- A robot vacuum's side brush sweeps dirt from walls and corners. This part joins its three bristle tufts to the drive shaft.
- Datum: shaft axis, heights above the floor, in millimetres.
- Shaft: hexagon 6.5 across flats at height 19.3, tapering to 6.3 at its end at 11.0, with a hole in its end for a 2.9 screw. A moulding scar up to 0.5 high may stand on that end, 2.8 from the axis toward a corner of the hexagon.
- Chassis: underside at 11, with a hole 13 across round the shaft up to height 13, wider above. The shaft's bearing begins at 19.6.
- Tufts: nylon (PA6), 120° apart. Their straight roots, 4 wide and 2.3 high, run from radius 14 to 32 at height 5.7 to 8; the tips sweep a radius of 74.
- Torque 0.1 N m, 0.4 at a stall; 160 rpm.
- Hair, grit and damp floors; owners replace it with a screwdriver.
- 60,000 a year, plus spares.

The tufts are nylon, so a PA6 hub lets them be welded in without glue or clips. It is injection-moulded in one up-and-down pull.

Three arms reach to radius 32 and hold each root in a groove 4 mm wide and 2.5 deep, open downward for loading and welding. Supported that far out, only the bristles bend.

An 11 mm post rises through the chassis hole with 1 mm of gap all round. Its hexagonal socket tapers from 6.6 to 6.5 mm across flats, overlaps the shaft by 6.6 mm and takes the torque, so the screw only holds the hub up. The socket's floor is 1.6 mm thick, and the screw's head sits in the hollow below it, clear of the floor.

Six small dimples in the socket's floor take the scar on the shaft's end whichever way the hub goes on; without them it would sit crooked. The hub's disc stays 0.8 mm below the chassis.

CAD program (build123d, mm):

```python
"""Brush hub."""

from math import radians, tan
from build123d import *

def slope(angle):
    return tan(radians(angle))


THIN = 1.6
DRAFT = 0.6
LAND = 2.8
CLEAR = 3.2
FLOOR = 11
HEX = 6.5
GEAR_GATE = 2.8
BRUSH_ARMS = 3
HUB_TOP = 17.6
UPRIGHT_Z = 24.8


def rect(u0, u1, v0, v1, r=0):
    with BuildSketch() as sketch:
        with Locations(((u0 + u1) / 2, (v0 + v1) / 2)):
            RectangleRounded(abs(u1 - u0), abs(v1 - v0), r) if r else Rectangle(abs(u1 - u0), abs(v1 - v0))
    return sketch.sketch


def discs(d, *centres, bore=0):
    with BuildSketch() as sketch:
        with Locations(*(centres or [(0, 0)])):
            Circle(d / 2)
            if bore:
                Circle(bore / 2, mode=Mode.SUBTRACT)
    return sketch.sketch


def polygon(*corners, r=0):
    if sum(a[0] * b[1] - a[1] * b[0] for a, b in zip(corners, corners[1:] + corners[:1])) < 0:
        corners = corners[::-1]
    with BuildSketch() as sketch:
        Polygon(*corners, align=None)
        if r:
            fillet(sketch.vertices(), r)
    return sketch.sketch


def hexagon(across):
    with BuildSketch() as sketch:
        RegularPolygon(across / 2, 6, major_radius=False)
    return sketch.sketch


def around(sketch, count, start=0):
    return Sketch() + [sketch.rotate(Axis.Z, start + 360 * k / count) for k in range(count)]


PLANES = {"x": (Plane.YZ, 1), "y": (Plane.XZ, -1), "z": (Plane.XY, 1)}  # sketches lie in (y, z), (x, z) and (x, y)


def prism(sketch, start, end, along="z", draft=DRAFT):
    """A sketch extruded from the level start, where it has its size, to the level end, narrowing by the draft."""
    plane, way = PLANES[along]
    plane, run = plane.offset(way * start), plane.z_dir * way * (end - start)
    solids = [Solid.extrude(plane * face, run) for face in sketch.faces()]
    if draft:
        solids = [s.draft([f for f in s.faces() if abs(f.normal_at().dot(plane.z_dir)) < 0.01], Plane(plane.origin, z_dir=run), draft) for s in solids]
    return Part(solids)


def turned(*profile, at=(0, 0)):
    """A profile of (radius, z) revolved about an upright axis; a third number rounds that corner."""
    section = polygon(*(corner[:2] for corner in profile)).face()
    for r, z, radius in (corner for corner in profile if len(corner) > 2):
        section = section.fillet_2d(radius, [section.vertices().sort_by_distance((r, z))[0]])
    return Solid.revolve(Plane.XZ * section, 360, Axis.Z).moved(Pos(*at))


def pad(sketch, root, tip, along="z", draft=DRAFT):
    add(prism(sketch, root, tip, along, draft))


def pocket(sketch, mouth, floor, along="z", draft=DRAFT):
    cut(prism(sketch, mouth, floor, along, draft))


def pierce(sketch, start, end, along="z"):
    cut(prism(sketch, start, end, along, 0))


def cut(*solids):
    add(list(solids), mode=Mode.SUBTRACT)


def holes(profile, points, mouth, floor, along):
    """Cuts a turned profile of (radius, depth) at each point."""
    plane, way = PLANES[along]
    inward = way * (1 if floor > mouth else -1)
    pin = turned((0, 0), *((r, inward * depth) for r, depth in profile), (0, way * (floor - mouth)))
    cut(*(pin.moved(plane.offset(way * mouth).location * Pos(*point)) for point in points))


def bore(d, points, mouth, floor, along="z", lead=0.3):
    """Seats with a lead-in chamfer; a deep one has draft down to a straight land at its floor."""
    r, deep = d / 2, abs(floor - mouth)
    run = deep - LAND - lead
    wide = r + max(run * slope(DRAFT), 0.04) if run > 0.3 else r
    holes([(wide + lead, 0), (wide, lead), *([(r, deep - LAND)] if run > 0.3 else []), (r, deep)], points, mouth, floor, along)


SHAFT_END = UPRIGHT_Z - 13.8  # height of the drive shaft's lower end


def hex_socket(top):
    pocket(hexagon(HEX + 0.15), top + 1.5, SHAFT_END)
    bore(HEX, [(0, 0)], top, top - 1, lead=0.7)


top = FLOOR - 0.8
with BuildPart() as hub:
    add(turned((0, SHAFT_END - THIN), (10, SHAFT_END - THIN - 1), (10.6, 5.5), (12.5, 5.5), (12, top), (5.5, top), (5.3, HUB_TOP), (0, HUB_TOP)))
    pad(around(rect(11, 32, -3.4, 3.4), BRUSH_ARMS), 5.5, top - 0.8)
    pierce(around(rect(14, 33, -2, 2), BRUSH_ARMS), 5.5, 8)  # grooves for the tufts
    hex_socket(HUB_TOP)
    pocket(around(discs(1.5, (GEAR_GATE, 0)), 6), SHAFT_END, SHAFT_END - 0.5)  # room for the scar on the shaft's end, whichever way it goes in
    pierce(discs(6.5), 5.5, SHAFT_END - THIN)
    pierce(discs(CLEAR), 5.5, SHAFT_END)

result = hub.part
```
